In a gramophone's spring motor, this gear drives the turntable spindle.

1. It meshes with a case-hardened steel pinion on the spindle: 18 teeth, module 0.6, 20 degrees, centres 37.8 mm apart.
2. The spindle must turn six times as fast as this gear, at 78 rpm.
3. It sits on a plain round seat of 10.04 mm diameter and is pushed up against a shoulder about 17 mm across.
4. The spindle pinion's teeth run from 5 mm below that shoulder to 2 mm above it.
5. The shaft delivers up to 0.49 N m.
6. It runs in light grease beside a soundbox, so it must be quiet.

Annual need: 3,000.

Six times 18 teeth makes 108, a pitch diameter of 64.8 mm and an outside diameter of 66 mm. Each tooth is thinned by 0.06 mm for backlash.

The tooth force is 490 / 32.4 = 15 N. On a 3 mm face it bends a tooth with about 15 / (3 x 0.6 x 0.45) = 19 MPa, so free-cutting brass is strong enough. Brass runs quietly on a hardened steel pinion and cuts cleanly on the hobbing machine. The 3 mm width also leaves 2 mm of pinion on either side, so the mesh stays full if the shafts shift in height.

The bore is 10 mm, a press fit on the 10.04 mm seat, whose grip carries the torque. The 0.04 mm of interference presses the brass on the steel with at least 50 MPa; with a friction of 0.1 that holds 0.1 x 50 x (pi x 10 x 3) x 5 = 2,400 N mm, against 490. The web is solid: with a disc this thin, spokes would save little.

The blank is laser-cut with a small hole, reamed, and hobbed from that bore, which keeps the teeth concentric.

The part in FreeCAD (millimetres):

```python
"""Second wheel. Its underside is at z = 0; its top, at z = 3, meets the shoulder."""

from math import acos, cos, degrees, pi, radians, sin, tan
import FreeCAD as App
import Part
from FreeCAD import Vector


def polar(radius, angle):
    return Vector(radius * cos(radians(angle)), radius * sin(radians(angle)), 0)


FAST_M = 0.6
SECOND_N = 108
BACKLASH = 0.06
WHEEL_T = 3
SECOND_SEAT = 10


def pitch_r(module, teeth):
    return module * teeth / 2


def spline(points):
    curve = Part.BSplineCurve()
    curve.interpolate(points)
    return curve.toShape()


def toothed(module, teeth, thickness):
    """Involute teeth of 20 degrees, one on +x."""
    r, pressure = pitch_r(module, teeth), radians(20)
    base, root, tip = r * cos(pressure), r - 1.25 * module, r + module

    def half(radius):
        roll = acos(base / radius)
        return degrees((pi / 2 - BACKLASH / module) / teeth + tan(pressure) - pressure - tan(roll) + roll)

    radii = [root + (tip - root) * k for k in (0, 0.1, 0.3, 0.55, 0.8, 1)]
    edges = []
    for middle in (360 * k / teeth for k in range(teeth)):
        edges += [
            spline([polar(x, middle - half(x)) for x in radii]),
            Part.Arc(
                polar(tip, middle - half(tip)),
                polar(tip, middle),
                polar(tip, middle + half(tip)),
            ).toShape(),
            spline([polar(x, middle + half(x)) for x in reversed(radii)]),
            Part.Arc(
                polar(root, middle + half(root)),
                polar(root, middle + 180 / teeth),
                polar(root, middle + 360 / teeth - half(root)),
            ).toShape(),
        ]
    return Part.Face(Part.Wire(edges)).extrude(Vector(0, 0, thickness))


wheel = toothed(FAST_M, SECOND_N, WHEEL_T).cut(Part.makeCylinder(SECOND_SEAT / 2, WHEEL_T))

result = wheel
Part.show(result)
```
